A small quadcopter stands on four motor pods, and each needs a foot that softens landings and doesn't slip on a table. The datum is the underside of the pod's floor, on the pod's axis. The ground is 2 mm below it. The pod's end is 4.8 mm across there. Its floor is 1.2 mm thick and has a 2.05 mm hole with a small lead-in from below. Above the floor there is a free space at least 3.8 mm across and 5 mm high, but no tool or hand can reach it once the craft is closed. One foot may carry the whole craft, 0.6 N, and takes the first knock in a 1 m drop. We fit 800,000 a year.

Since nobody can reach inside the pod, the foot has to fix itself from below. I mould it in TPE with a barbed stem, which squeezes through the hole and opens behind the floor.

The stem is 2 mm thick and 1.2 mm long, to match the floor. Its head is 2.7 mm across, 0.325 mm a side more than the hole, and tapers to 1.5 mm so that it finds its way in. It ends 1.4 mm above the floor, well inside the free space.

The pad fills the 2 mm to the ground. It is 4.4 mm across at the top, inside the pod's outline, and tapers toward 3.4 mm at the sole, where a rounded edge leaves a flat of about 2.5 mm. The head and the pad both stand out beyond the stem, so the mould parts along the axis.

The model, in CadQuery:

```python
"""Foot. Rubber foot with a barbed stem, which points up. z = 0 is the ground, under the sole; the underside of the pod's floor is at z = 2."""

import cadquery as cq

POD = [
    (2, -2.4, 2.4, 2.4, 0), (4.3, -3.9, 4.1, 3.7, 0), (8, -5.3, 5.7, 4.9, 0.03), (12, -6.4, 7, 5.55, 0.08),
    (15, -7.1, 7.9, 5.75, 0.13), (18, -8.6, 8.9, 5.9, 0.2), (20, -10.5, 9.7, 6, 0.26), (22.5, -13.6, 10.8, 6.1, 0.32)]
FOOT_D, FOOT_TIP_D, FOOT_H = 4.4, 3.4, POD[0][0]
POD_FLOOR, STEM_D, STEM_HEAD_D, STEM_HEAD_H = 1.2, 2, 2.7, 1.4  # its stem's head snaps through the pod's floor

neck = FOOT_H + POD_FLOOR
foot = (
    cq.Workplane("XZ")
    .polyline([
        (0, 0), (FOOT_TIP_D / 2, 0), (FOOT_D / 2, FOOT_H), (STEM_D / 2, FOOT_H), (STEM_D / 2, neck), (STEM_HEAD_D / 2, neck),
        (STEM_HEAD_D / 2, neck + 0.25), (STEM_D / 2 - 0.25, neck + STEM_HEAD_H), (0, neck + STEM_HEAD_H)])
    .close()
    .revolve(360, (0, 0), (0, 1))
    .faces("<Z").edges().fillet(0.6)
)

result = foot
```
